Water may drip inside a mains instrument, and this part must keep it off the power supply and the back of the mains inlet. Take x from the supply's middle, y from the case's rear and z from the chassis floor. The supply is 115 mm wide and 30 mm high, from y 20 to 235, with open terminals at its front end, and it breathes through a round grille, 60 mm across, in its top at x 0, y 58. The inlet's body spans x -99 to -71 and rises to z 62.2, with live tabs reaching y 48. A 92 mm square fan draws air from below at x -13, y 112, its underside at z 65, and must keep its supply of air. An 8 mm drain tube passes at x 63.5, y 90. The part can be held only by the supply. We build 3,000 instruments a year, one in each.

The shield has to insulate, resist flame and bridge two heights, so it is one piece of 0.8 mm flame-retardant polycarbonate, cut with a steel-rule die and bent hot.

The roof runs from y 10 to 238, past both ends of the supply. Its underside is at z 44.8, which leaves 14.8 mm over the supply for air and wires and about 20 mm below the fan. Two skirts, 131 mm long, fold down and overlap the supply's flanks by about 9 mm. They give the adhesive its area and hold the roof up. Their outer faces are at 58.3 mm, 1.2 mm clear of the drain tube.

The inlet stands higher than the roof, so one side steps up 17.5 mm into a hood that just clears its body. The hood runs to y 74, beyond the live tabs. Notches at the skirts' ends let them fold without tearing the roof, and all corners are rounded by 1 mm.

Run-off must also miss the supply where there is no skirt. A roof only as wide as the skirts would end 0.8 mm outside the supply's flanks, and drops could fall on the live supply. Beyond the notches the roof therefore widens to 62 mm from the supply's middle on both sides, 4.5 mm outside the flanks. The wide part stops at y 80, 6 mm short of the drain tube, and the step up to the hood bends just outside its edge.

The notches themselves reach 2.2 mm inside the flanks, so a 12 mm square of flame-retardant polyimide tape closes each from above, its outer edge flush with the wide roof's. The tape is slit where the notch meets the skirt, from the skirt's outer face outward. It can then lie flat over the notch, as far out as the wide roof, and still turn down over the skirt's end. Turned down over the notch as well, it would drip only 0.8 mm outside the flank.

CAD program (OpenSCAD, mm):

```openscad
// Drip shield.

$fn = 96;

K_FACTOR = 0.38;
FOOT_H = 8;
CHASSIS_T = 1.2;
FLOOR_Z = FOOT_H + CHASSIS_T;
INLET_Z = 43.5;
INLET_CUT = [28, 56];
SUPPLY_AT = [13, 127.5];
SUPPLY_W = 115;
SUPPLY_H = 30;
FILM = 0.8;
ROOF_Z = 54;
ROOF_Y = [10, 238];
INLET_HOOD = [-92, 74];
CORNER_R = 1;
eps = 0.01;

function allowance(t, angle) = angle * PI / 180 * t * (1 + K_FACTOR);

// From a bend's line in the flat to the corner of the folded mid-planes.
function gain(t, angle = 90) = 1.5 * t * tan(angle / 2) - allowance(t, angle) / 2;

ROOF_X = SUPPLY_W / 2 + FILM;
EAVE_X = 62;  // beyond the skirts, sheds run-off clear of the supply
RISER_X = EAVE_X + 2;  // its bend starts outside the roof's edge
SKIRT_Y = [INLET_HOOD[1] + 10, 215];

// x = 0 is the supply's middle, z = 0 the underside of the roof.
RISER_FACE = -RISER_X - gain(FILM) + FILM / 2;
HOOD_END = INLET_HOOD[0] - SUPPLY_AT[0] - 2 * gain(FILM);
HOOD_TOP = INLET_Z + INLET_CUT[1] / 2 - ROOF_Z + FILM;
SKIRT_END = FILM - (ROOF_Z - FLOOR_Z - SUPPLY_H + 10);

// How far the sections run past the outline that trims them.
SPARE = 20;

module patch(x0, x1, y0, y1) {
    translate([x0, y0]) square([x1 - x0, y1 - y0]);
}

// Outline from above, with relief notches at the ends of the skirts' bends.
// Tape closes the notches after bending.
// The skirts run on past their outer faces here.
module plan() {
    offset(r = CORNER_R) offset(delta = -CORNER_R)
        offset(r = -CORNER_R) offset(delta = CORNER_R)
            difference() {
                union() {
                    patch(-ROOF_X, ROOF_X, ROOF_Y[0], ROOF_Y[1]);
                    // wider up to the notches
                    patch(-EAVE_X, EAVE_X, ROOF_Y[0], SKIRT_Y[0] - 4);
                    patch(-EAVE_X, EAVE_X, SKIRT_Y[1] + 4, ROOF_Y[1]);
                    patch(-ROOF_X - 5, ROOF_X + 5, SKIRT_Y[0], SKIRT_Y[1]);
                    patch(HOOD_END, 0, ROOF_Y[0], INLET_HOOD[1]);
                }
                for (x = [-ROOF_X, ROOF_X], y = [SKIRT_Y[0] - 2, SKIRT_Y[1] + 2])
                    translate([x, y]) square([6, 4], center = true);
            }
}

// Sheet under the upper surface of a shape, bent to an inner radius of t.
module sheet(t) {
    module bent() {
        offset(r = 2 * t) offset(delta = -2 * t)
            offset(r = -t) offset(delta = t)
                children();
    }
    difference() {
        bent() children();
        offset(r = -t) bent() children();
    }
}

// Roof, stepped up over the inlet.
module hood_section() {
    sheet(FILM) {
        patch(HOOD_END - SPARE, ROOF_X + SPARE, SKIRT_END - SPARE, FILM);
        patch(HOOD_END - SPARE, RISER_FACE, SKIRT_END - SPARE, HOOD_TOP);
    }
}

// Roof on its two skirts.
module skirt_section() {
    sheet(FILM) patch(-ROOF_X, ROOF_X, SKIRT_END - SPARE, FILM);
}

module along_y(y0, y1) {
    translate([0, y1, 0]) rotate([90, 0, 0])
        linear_extrude(y1 - y0) children();
}

// What a rounded corner at the origin loses.
module corner_cut(r) {
    difference() {
        translate([-eps, -eps]) square(r + eps);
        translate([r, r]) circle(r);
    }
}

// A roof on two skirts over the supply and its terminals, stepped up over the inlet.
difference() {
    intersection() {
        translate([0, 0, SKIRT_END])
            linear_extrude(HOOD_TOP - SKIRT_END + 1) plan();
        union() {
            along_y(ROOF_Y[0] - 1, SKIRT_Y[0] - 1) hood_section();
            along_y(SKIRT_Y[0] - 3, SKIRT_Y[1] + 3) skirt_section();
            along_y(SKIRT_Y[1] + 1, ROOF_Y[1] + 1) hood_section();
        }
    }
    // lower corners of the skirts
    translate([-ROOF_X - 1, 0, 0]) rotate([90, 0, 90])
        linear_extrude(2 * ROOF_X + 2) {
            translate([SKIRT_Y[0], SKIRT_END]) corner_cut(CORNER_R);
            translate([SKIRT_Y[1], SKIRT_END]) mirror([1, 0]) corner_cut(CORNER_R);
        }
}
```
